A tray for 3.5-inch drives must also take a 2.5-inch drive, with its connector where the large drive's would be. This piece fills the difference. 200,000 a year.

Datum: forward from the drive's connector end, sideways from the tray's centreline, up from its underside.
- Rails: seats 50.95 mm either side. M3 countersunk screws can enter 28.5, 43, 130.1 and 144.6 mm forward, 8.05 mm up.
- Rest on the rails' feet (0.8 mm up, beyond 42.5 mm sideways) and a floor (1.4 mm up, from 98.5 mm forward to the rear).
- Small drive: 69.85 mm wide, up to 15 mm high, right side at 50.8 mm, base 1.7 mm up. M3 side holes 14 and 90.6 mm forward, 3 mm above its base; it must also mount 14.5 mm further forward. The right rail takes its right side.
- The drive's left screws go in before this piece enters the tray, with a straight driver from the left.
- Room: 162 mm forward, 28 mm up.
- Plugging force: 60 N.

The drive sits almost on the floor, so nothing fits beneath it. I hold it by its left side, on a wall that hangs from a top 26 mm up.

One folded piece of 1 mm galvanised steel does this, made in a progressive die. A box across the front joins both rails. A channel runs back along the left, 31.75 mm wide, which is the difference between the drives. Its inner wall carries four 3.4 mm holes, two for each position. A low finger runs on from its tail to reach the rearmost hole, 14 mm from the connector end. The outer wall is notched up to 9.5 mm, so that a driver reaches the front screw, and ends before the rear ones.

Three M3 screws hold the piece: one at the right front, two at the left. Plain 1 mm sheet would give two turns of thread, so I draw collars 1.1 mm further in and tap them, for four turns.

The walls end just above feet and floor, so the piece rests there while it is screwed.

The model, in FreeCAD:

```python
"""Adapter. x runs to the right from the tray's centreline and z up from its underside; y runs rearward, with the drive's connector end at 176.5, so a place given forward of that end lies at 176.5 less that figure."""

import math

import FreeCAD as App
import Part
from FreeCAD import Vector

DRIVE_END, DRIVE_BASE = 176.5, 1.7  # connector end and underside, the same for both sizes
SET_STEP = 14.5  # the front set of holes leaves room for an interposer
LARGE_Y = [DRIVE_END - 28.5 - pitch - step for pitch in (101.6, 0) for step in (SET_STEP, 0)]
SMALL_Y = [DRIVE_END - reach - step for reach in (90.6, 14) for step in (SET_STEP, 0)]
LARGE_Z, SMALL_Z, SMALL_WIDTH = DRIVE_BASE + 6.35, DRIVE_BASE + 3, 69.85
T = 0.8  # sheet thickness
SMALL_HOLE = 3.4
FLOOR_T = 0.6
ADAPTER_T, ADAPTER_X, ADAPTER_TOP = 1, 101.6 / 2, 26
ADAPTER_FRONT, BOX_END, CHANNEL_END, BRIDGE, TAIL_END = 16.5, 54, 99, (128, 138), 151
LEDGE = 1.5  # the inner wall's bend runs on from channel to bridge, with a narrow strip of the top
INNER_X, INNER_END = ADAPTER_X - SMALL_WIDTH, SMALL_Y[3] + 3.5  # a low finger runs on from the tail to the rear hole of a drive that ends at DRIVE_END
COLLARS, COLLAR_H = [(1, LARGE_Y[0]), (-1, LARGE_Y[0]), (-1, LARGE_Y[2])], 1.1  # side, y

t, top, x, inner = ADAPTER_T, ADAPTER_TOP, ADAPTER_X, INNER_X
r, low = 2 * t, ADAPTER_TOP - 2 * t - 0.6  # outside radius, edge of the reliefs
front, start, corner, (b0, b1), cut = ADAPTER_FRONT, ADAPTER_FRONT + 4, x - 4.4, BRIDGE, CHANNEL_END - 3
foot, sole = T + 0.1, T + FLOOR_T + 0.1  # until it is screwed, its walls rest on the rails' feet and on the floor


def at_x(x):
    """Placement in (y, z); it extrudes to the right."""
    return App.Placement(Vector(x, 0, 0), App.Rotation(Vector(1, 1, 1), 120))


def at_y(y):
    """Placement in (x, z); it extrudes toward the front."""
    return App.Placement(Vector(0, y, 0), App.Rotation(Vector(1, 0, 0), 90))


def at_z(z):
    return App.Placement(Vector(0, 0, z), App.Rotation())


def plate(plane, thickness, *points):
    """An extruded polygon; a third number rounds that corner."""
    corners = [Vector(p[0], p[1], 0) for p in points]
    spans = []
    for i, p in enumerate(points):
        here = corners[i]
        if len(p) == 2:
            spans.append([here])
            continue
        radius = p[2]
        back = (corners[i - 1] - here).normalize()
        ahead = (corners[(i + 1) % len(corners)] - here).normalize()
        half = back.getAngle(ahead) / 2
        reach = radius / math.tan(half)
        middle = here + (back + ahead).normalize() * (radius / math.sin(half) - radius)
        spans.append([here + back * reach, middle, here + ahead * reach])
    edges = []
    for i, span in enumerate(spans):
        edges.append(Part.LineSegment(spans[i - 1][-1], span[0]).toShape())
        if len(span) == 3:
            edges.append(Part.Arc(*span).toShape())
    shape = Part.Face(Part.Wire(edges)).extrude(Vector(0, 0, thickness))
    shape.Placement = plane
    return shape


def folded(plane, length, edge, way):
    """A bend from the top down to the reliefs, with its outside at edge."""
    return plate(
        plane, length,
        (edge - way * (r + 0.2), top), (edge, top, r), (edge, low),
        (edge - way * t, low), (edge - way * t, top - t, r - t), (edge - way * (r + 0.2), top - t),
    )


part = plate(
    at_z(top - t), t,
    (-corner, front + r), (corner, front + r), (x - r, start), (x - r, BOX_END), (inner - r - 1.5, BOX_END, 0.9), (inner - r - 1.5, BOX_END + 2, 0.9),
    (inner - r, BOX_END + 2), (inner - r, b1), (r - x, b1), (r - x, b0), (inner - r - LEDGE, b0, 1), (inner - r - LEDGE, CHANNEL_END, 1),
    (r - x + 3, CHANNEL_END, 1), (r - x, cut), (r - x, start),
)

for edge, way, y0, y1 in ((x, 1, start, BOX_END), (-x, -1, start, cut), (-x, -1, b0, b1), (inner, 1, BOX_END + 2, b1)):
    part = part.fuse(folded(at_y(y1), y1 - y0, edge, way))
part = part.fuse(folded(at_x(-corner), 2 * corner, front, -1))

part = part.fuse(plate(at_x(x - t), t, (start, low), (start, foot, 1), (BOX_END, foot, 1), (BOX_END, low)))

# outer wall, notched for the driver of the small drive's front screw
y0, y1 = SMALL_Y[0] - 4.5, SMALL_Y[1] + 4.5
part = part.fuse(plate(
    at_x(-x), t,
    (start, low), (start, foot, 1), (y0, foot, 1), (y0, 9.5, 4), (y1, 9.5, 4), (y1, sole, 1), (b1, sole, 1), (b1, low),
))

y, finger = BOX_END + 2, 2 * SMALL_Z - sole
inner_wall = plate(
    at_x(inner - t), t,
    (y, low), (y, sole, 1), (INNER_END, sole, 2), (INNER_END, finger, 2), (TAIL_END, finger, 1), (TAIL_END, 13, 2), (b1, 19, 1), (b1, low),
)
for y in SMALL_Y:
    screw_hole = Part.makeCylinder(SMALL_HOLE / 2, t, Vector(inner - t, y, SMALL_Z), Vector(1, 0, 0))
    inner_wall = inner_wall.cut(screw_hole)
part = part.fuse(inner_wall)

front_wall = plate(
    at_y(front + t), t,
    (0.5 - x, low, 1), (0.5 - x, DRIVE_BASE, 1), (x - 0.5, DRIVE_BASE, 1), (x - 0.5, low, 1),
)
for u in (26 - 5.5, 26, 26 + 5.5):
    window = plate(
        at_y(front + t), t,
        (u - 1.6, 12 - 1.6, 0.5), (u + 1.6, 12 - 1.6, 0.5), (u + 1.6, 12 + 1.6, 0.5), (u - 1.6, 12 + 1.6, 0.5),
    )
    front_wall = front_wall.cut(window)
part = part.fuse(front_wall)

for side, y in COLLARS:
    base, inward = Vector(side * x, y, LARGE_Z), Vector(-side, 0, 0)
    collar = Part.makeCylinder((3 + t) / 2, t + COLLAR_H, base, inward)
    bore = Part.makeCylinder(3 / 2, t + COLLAR_H, base, inward)
    part = part.fuse(collar).cut(bore)

result = part.removeSplitter()
Part.show(result)
```
